This is the moving platform of a dispensing robot, on which exchangeable fixture plates are located. Build rate: 20 a year.

Datum: its centre, with x along the travel. It sits on two walls of a carriage, each 124 mm long and standing from y = 73 to 83 on either side. They have M4 threads at x ±25 and ±50, y ±78. A fixed sheet cover passes between the walls, 3 mm below their top, and must not be touched.

The fixture plate is 170 along x and 168 across. It is held by M5 screws at ±50, ±50 and located by two 4 mm pins at x = 0, y = -35 and 20. It lies flat on your part, and an operator must be able to get fingertips under it. Load: 11 kg, fixture included, moved at up to 800 mm/s.

With 3 mm to the cover, nothing may hang below and stiffness has to come from the plate itself. It spans 146 mm between the walls. At 6 mm thick and 170 long, 108 N in the middle bends it 108 x 146³ / (48 x 69 000 x 3060) = 0.03 mm, which is small beside a bead of glue.

Six millimetres also hold a full M5 thread and the pins. One pin is pressed in, and the other, a diamond pin, is set in retaining compound. The eight M4 screws into the carriage are countersunk, because the fixture plate lies over them.

For the fingers there is a step of 21 x 12 mm at each of the four corners, from x = ±64 and y = ±72 outward. It bares the fixture plate's underside where the plate reaches past the ends of the walls and beside the cover, so a finger has free room below. A notch in the middle of a long side would fail the operator: the carriage's wall runs right below it and would leave a gap 6 mm high, where a fingertip needs about 15. The steps' corners are rounded to 4 mm, for the cutter and for the hand.

The plate is milled from 6061 flat bar in two set-ups and anodised against wear, with the bored holes masked.

CAD program (build123d, mm):

```python
"""Table."""

from build123d import *

RIGHT = (1, 0, 0)
BACK = (0, 1, 0)
FRONT = (0, -1, 0)
UP = (0, 0, 1)
DOWN = (0, 0, -1)
BOTH = (-1, 1)
CUT = Mode.SUBTRACT
CLEAR = {3: 3.4, 4: 4.5, 5: 5.5, 6: 6.6, 8: 9}
TABLE_W = 168
TABLE_L = 170
TABLE_T = 6
TABLE_SCREWS = [(a * x, b * 78) for a in BOTH for x in (25, 50) for b in BOTH]
FINGER_W = 21
FINGER_DEPTH = 12
FIXTURE_SCREWS, FIXTURE_DOWELS = [(a * 50, b * 50) for a in BOTH for b in BOTH], [(0, -35), (0, 20)]


def at(point, way=UP, across=None):
    """A place whose z points that way."""
    return Plane(origin=point, x_dir=across or (BACK if abs(way[0]) == 1 else RIGHT), z_dir=way).location


def on_z(points, z):
    return [(x, y, z) for x, y in points]


def span(size, middle=0):
    return middle - size / 2, middle + size / 2


def block(xs, ys, zs, mode=Mode.ADD, r=0, along="z"):
    """A rectangle, with corners of radius r, extruded along one axis."""
    (x0, x1), (y0, y1), (z0, z1) = sorted(xs), sorted(ys), sorted(zs)
    middle = ((x0 + x1) / 2, (y0 + y1) / 2, (z0 + z1) / 2)
    way, w, h, length = {"z": (UP, x1 - x0, y1 - y0, z1 - z0), "y": (FRONT, x1 - x0, z1 - z0, y1 - y0), "x": (RIGHT, y1 - y0, z1 - z0, x1 - x0)}[along]
    with BuildSketch(Plane(at(middle, way)).offset(-length / 2)) as outline:
        RectangleRounded(w, h, r) if r else Rectangle(w, h)
    extrude(outline.sketch, amount=length, dir=way, mode=mode)


def rods(points, way, d, length, mode=Mode.ADD):
    with Locations(*[at(p, way) for p in points]):
        Cylinder(d / 2, length, align=(Align.CENTER, Align.CENTER, Align.MIN), mode=mode)


def holes(points, way, d, depth):
    rods(points, way, d, depth, CUT)


def countersunk(points, way, m, depth):
    """For ISO 10642 heads."""
    holes(points, way, CLEAR[m], depth)
    with Locations(*[at(p, way) for p in points]):
        Cone(1.12 * m, m / 2, 0.62 * m, align=(Align.CENTER, Align.CENTER, Align.MIN), mode=CUT)


with BuildPart() as table:
    block(span(TABLE_L), span(TABLE_W), (0, TABLE_T))
    for x in span(TABLE_L):
        for y in span(TABLE_W):  # room for fingers, past the ends of the carriage's walls
            block(span(2 * FINGER_W, x), span(2 * FINGER_DEPTH, y), (0, TABLE_T), CUT)
    fillet(table.edges().filter_by(Axis.Z), 4)
    countersunk(on_z(TABLE_SCREWS, TABLE_T), DOWN, 4, TABLE_T)
    holes(on_z(FIXTURE_SCREWS, 0), UP, 5, TABLE_T)
    holes(on_z(FIXTURE_DOWELS, 0), UP, 4, TABLE_T)

result = table.part
```
